One end wall of a welded exciter housing, in which an unbalanced rotor splashes oil. Datum: the rotor's axis and the wall's inner face.

- Inner face: a tube 273 mm across, wall 8 mm, is joined oil-tight.
- Below: stands on a foot plate 286 mm long, whose upper face is 149 mm under the axis.
- Outside: a bearing retainer with a 139.96 mm spigot, 20 mm long, and a flange 210 mm across. The flange must seat 23 mm from the inner face, true to the seat at the housing's other end. A 140 × 5 O-ring seals it.
- Four M14 bolts on a 180 mm circle, at 45° to the upright, reach 15 mm past that seat.
- The rotor's weight, 137 mm across, must pass through.
- Warm air must escape through an R1/8 breather on top, without the oil that the rotor throws outward.
- The bearing brings 17.5 kN, going round at about 2,200 rpm.
- 300 a year

Bolts that reach 15 mm past the seat must not open a leak into the oil. The wall is therefore 25 mm S355, with blind threads 18 mm deep in holes of 21, which leaves 2 mm of steel behind them. That holds only if the holes end flat: the point of an ordinary 118° drill of 12 mm is 3.6 mm long and would break through into the oil. Drill no deeper than 17 mm at full diameter, then finish to 21 with a 12 mm end mill.

The plate is cut, bevelled at 35° along its lower edge and welded through to the foot. The bearing's pull, 149 mm up, bends that joint by 17,500 × 149 / (25 × 286² / 6) = 7.7 MPa, low enough for a load that never stops reversing.

After stress relief the 214 mm seat is milled 2 mm into the plate and the 140 mm bore is finished, so welding can't spoil either. A step 4 mm deep round the bore squeezes the 5 mm O-ring by a fifth.

The breather sits in the top edge, over a riser 63 mm deep. The riser's 6 mm mouth opens 84 mm above the axis, well inside the tube, where less oil is thrown, and what does get in drains back.

The part in CadQuery (millimetres):

```python
"""Blind wall."""

import math

import cadquery as cq

M14 = (14, 2)
R18 = (9.73, 0.907)
SOLE_T = 25
AXIS_Z, WALL_R, WALL_FACE, SEAT_X = 217, 143, 96, 94  # the seats are milled to one distance after welding
WALL_T = 25
WALL_X = WALL_FACE - WALL_T
FOOT_T = 19
RAIL_T = 24
FOOT_Z = SOLE_T + RAIL_T
WALL_DROP = AXIS_Z - FOOT_Z - FOOT_T
WALL_ROOT, WALL_BEVEL = 2, 35  # root face and angle to ISO 9692-1: the walls are welded through to the foot
WALL_BORE = 140
SEAT_D = 214
TOOLING_D, WALL_TOOLING = 9, [(u * 105, -113) for u in (-1, 1)]  # through holes for tooling, outside the tube and so clear of the oil
WALL_TAP, WALL_DRILL = 18, 21  # blind, so that no bolt hole passes the O-ring by
VENT_R, VENT_D, VENT_TAP, RISER_L = 84, 6, 11, 63  # the vent opens well inside the tube, where less oil is thrown, into a riser that drains back
GROOVE_W = 6.5
GROOVE_H = 4
COVER_CIRCLE = 180
EDGE = 1


def tap_drill(size):
    return round(size[0] - size[1], 1)


def wall_blank():
    return (
        cq.Workplane("XY")
        .moveTo(-WALL_R, 0)
        .lineTo(-WALL_R, -WALL_DROP)
        .lineTo(WALL_R, -WALL_DROP)
        .lineTo(WALL_R, 0)
        .threePointArc((0, WALL_R), (-WALL_R, 0))
        .close()
        .extrude(WALL_T)
    )


def plain_wall():
    bevel_y = (WALL_T - WALL_ROOT) * math.tan(math.radians(WALL_BEVEL))
    bevel = (
        cq.Workplane("YZ")
        .polyline([(-WALL_DROP, WALL_ROOT), (-WALL_DROP + bevel_y, WALL_T), (-WALL_DROP, WALL_T)])
        .close()
        .extrude(WALL_R, both=True)
    )
    seat = cq.Workplane("XY", origin=(0, 0, SEAT_X - WALL_X))
    return (
        wall_blank()
        .cut(bevel)
        .cut(seat.circle(SEAT_D / 2).extrude(WALL_T))
        .copyWorkplane(seat)
        .pushPoints([(0, 0)])
        .cboreHole(WALL_BORE, WALL_BORE + 2 * GROOVE_W, GROOVE_H)
        .edges("%CIRCLE")
        .edges(cq.selectors.RadiusNthSelector(0))
        .edges(">Z")
        .chamfer(EDGE)
        .copyWorkplane(seat)
        .polarArray(COVER_CIRCLE / 2, 45, 360, 4)
        .cboreHole(tap_drill(M14), M14[0], WALL_TAP, WALL_DRILL)
        .copyWorkplane(cq.Workplane("XY", origin=(0, 0, WALL_T)))
        .pushPoints(WALL_TOOLING)
        .hole(TOOLING_D)
    )


vent = cq.Workplane("XY").center(0, VENT_R).circle(VENT_D / 2).extrude(WALL_T / 2)

result = (
    plain_wall()
    .copyWorkplane(cq.Workplane("ZX", origin=(0, WALL_R, WALL_T / 2)))
    .pushPoints([(0, 0)])
    .cboreHole(tap_drill(R18), R18[0], VENT_TAP, RISER_L)
    .cut(vent)
)
```
